- Side plate of a robot gripper's jaw. It must also turn the facing jaw's plate by an equal and opposite angle.
- Datum: the jaw's pivot, x along the finger; heights from the gripper's mid-plane.
- Hub: 16.5 mm across, face at 18.0 mm, with the pivot's screw in a 7.6 mm well, reached from outside. It has eight M2 pilots on a 12 mm circle, the first at 22.5°.
- The facing plate's pivot is 24.6 mm away, at −65.7° when shut. Jaws open 60° and go 2° past shut.
- Tip block: centre (33, 11), 29 mm long and 6 mm thick, side face at 14.5 mm, with an M2.6 screw point at its centre. Notches beside it run from 3.2 to 8.6 mm off its centre at the face and from 4.9 to 6.6 mm at their floor, 4.2 mm deep; their side nearer the screw is already 4.6 mm off centre at 1.5 mm deep. They are crossed by a web that starts 0.8 mm deep, 1.4 mm thick, widening 8° a side.
- At stall one plate may take it all: 5.7 N of pinch at (47.5, 8), and 0.265 N m passed between it and the facing plate.
- 6,000 a year.

Equal and opposite motion at a fixed 24.6 mm suggests gear teeth on the plate itself, which moulding gives at no extra operation. Thirty teeth to the full circle make the module 0.82 mm. Fifteen are present, more than the 62° of travel needs, with one on the line of centres when shut. At stall a tooth carries 0.265 / 0.0123 = 21.5 N, about 36 MPa on the 2 mm face. Glass-filled nylon takes that.

The finger is 5.1 mm deep at its neck. The pinch acts about 23 mm beyond, giving 5.7 × 23 / 8.7 = 15 MPa.

A recess 0.8 mm deep centres the plate on the hub. That puts its inner face at 17.2 mm, so a 2.7 mm boss reaches in to the tip block. Four prongs wedge astride the block's web and keep it from turning on its single screw, whose head is sunk 1.2 mm.

The model, in CadQuery:

```python
"""Jaw plate A. z = 0 is its inner face, 17.2 mm from the gripper's mid-plane; +z points outward."""

import math
import cadquery as cq

DRAFT = 1.0
M2_PILOT = 1.7
M2_CLEAR = 2.2
M26_CLEAR = 2.8
M26_WELL = 5.4
GRID = 22.0
PITCH = GRID / 2
JOINT_HALF = 14.5
WEB_REACH = 13.7
WEB_T = 1.4
WEB_TAPER = 8
PRONG_LENGTH, PRONG_GRIP = 3.0, 0.04  # the tip screw spreads each prong by so much
HORN_D = 16.5
HORN_CIRCLE = 12.0
HORN_FACE = 18.0
HORN_BOSS_D = 7.6
JAW_CENTRES = math.hypot(PITCH, GRID)
JAW_TEETH, JAW_BACKLASH, PRESSURE_ANGLE = 30, 0.08, 20
JAW_MODULE = JAW_CENTRES / JAW_TEETH
JAW_T, JAW_BACK, JAW_PAD, JAW_TIP = 2.0, 13.3, (33.0, 11.0), 41.0
JAW_SEAT, JAW_SINK = 0.8, 1.2  # recesses for the hub and the tip screw
JAW_INNER = HORN_FACE - JAW_SEAT
JAW_BOSS = JAW_INNER - JOINT_HALF
JAW_SHUT = 24.3
JAW_HOLE_PHASE = 22.5


def polar(radius, angle):
    return radius * math.cos(math.radians(angle)), radius * math.sin(math.radians(angle))


def rise(length, angle):
    return length * math.tan(math.radians(angle))


def web_half(reach):
    """Half the thickness of the tip block's web, so far from the block's middle."""
    return WEB_T / 2 + rise(WEB_REACH - reach, WEB_TAPER)


def prongs(half_height=2.8):
    """Four teeth under z = 0 that key into the notches of the tip block. The tip screw wedges them astride its web, without play."""
    top, bottom = [web_half(JOINT_HALF + z) - PRONG_GRIP for z in (0, -PRONG_LENGTH)]
    gap = (
        cq.Workplane("YZ")
        .polyline([(top, 0), (bottom, -PRONG_LENGTH), (-bottom, -PRONG_LENGTH), (-top, 0)])
        .close()
        .extrude(JOINT_HALF, both=True)
    )
    tooth = (
        cq.Workplane("XZ")
        .polyline([(3.35, 0), (4.75, -1.5), (5.05, -PRONG_LENGTH), (6.8, -PRONG_LENGTH), (7.4, 0)])
        .close()
        .extrude(half_height, both=True)
    )
    return tooth.mirror("YZ", union=True).cut(gap)


phase = 0

pitch_r, step = JAW_CENTRES / 2, 360 / JAW_TEETH
root_r, tip_r, base_r = pitch_r - 1.25 * JAW_MODULE, pitch_r + JAW_MODULE, pitch_r * math.cos(math.radians(PRESSURE_ANGLE))


def half_tooth(radius):
    involute = lambda r: math.tan(a := math.acos(min(base_r / r, 1))) - a
    return step / 4 - math.degrees(JAW_BACKLASH / 4 / pitch_r + involute(radius) - involute(pitch_r))


teeth = [JAW_SHUT - 90 + (k + phase) * step for k in range(-10, 5)]
x, y = JAW_PAD
corner = 0.8
back_end = teeth[0] - step + 2 + 360

plan = cq.Workplane("XY").moveTo(*polar(root_r, teeth[0] - step + half_tooth(root_r)))
for middle in teeth:
    rising = [polar(r, middle - half_tooth(r)) for r in (root_r, pitch_r, tip_r)]
    falling = [polar(r, middle + half_tooth(r)) for r in (tip_r, pitch_r, root_r)]
    plan = (
        plan.lineTo(*rising[0])
        .threePointArc(rising[1], rising[2])
        .lineTo(*falling[0])
        .threePointArc(falling[1], falling[2])
    )
plan = (
    plan.lineTo(12.2, -0.5)
    .threePointArc((15.8, 5.4), (23, 8.2))
    .lineTo(JAW_TIP - corner, 8.2)
    .tangentArcPoint((corner, corner))
    .lineTo(JAW_TIP, JAW_BACK - corner)
    .tangentArcPoint((-corner, corner))
    .lineTo(0, JAW_BACK)
    .threePointArc(polar(JAW_BACK, (90 + back_end) / 2), polar(JAW_BACK, back_end))
    .close()
)

pad = cq.Workplane("XY", origin=(x, y, 0))
piece = (
    plan.extrude(JAW_T)
    .union(pad.circle(3.7).extrude(JAW_T))
    .union(pad.rect(15.2, 4.2).extrude(-JAW_BOSS, taper=DRAFT))
    .union(pad.circle(6 / 2).extrude(-JAW_BOSS, taper=DRAFT))
    .union(prongs(2.0).translate((x, y, -JAW_BOSS)))
    .cut(cq.Workplane("XY").circle((HORN_D + 0.3) / 2).extrude(JAW_SEAT))
)

result = (
    piece.faces(">Z")
    .workplane(origin=(0, 0, JAW_T))
    .pushPoints([(0, 0)])
    .hole(HORN_BOSS_D + 0.2)
    .polarArray(HORN_CIRCLE / 2, JAW_HOLE_PHASE, 360, 8)
    .hole(M2_CLEAR)
    .pushPoints([(11, 10)])
    .hole(M2_PILOT)
    .pushPoints([JAW_PAD])
    .cboreHole(M26_CLEAR, M26_WELL, JAW_SINK)
)
```
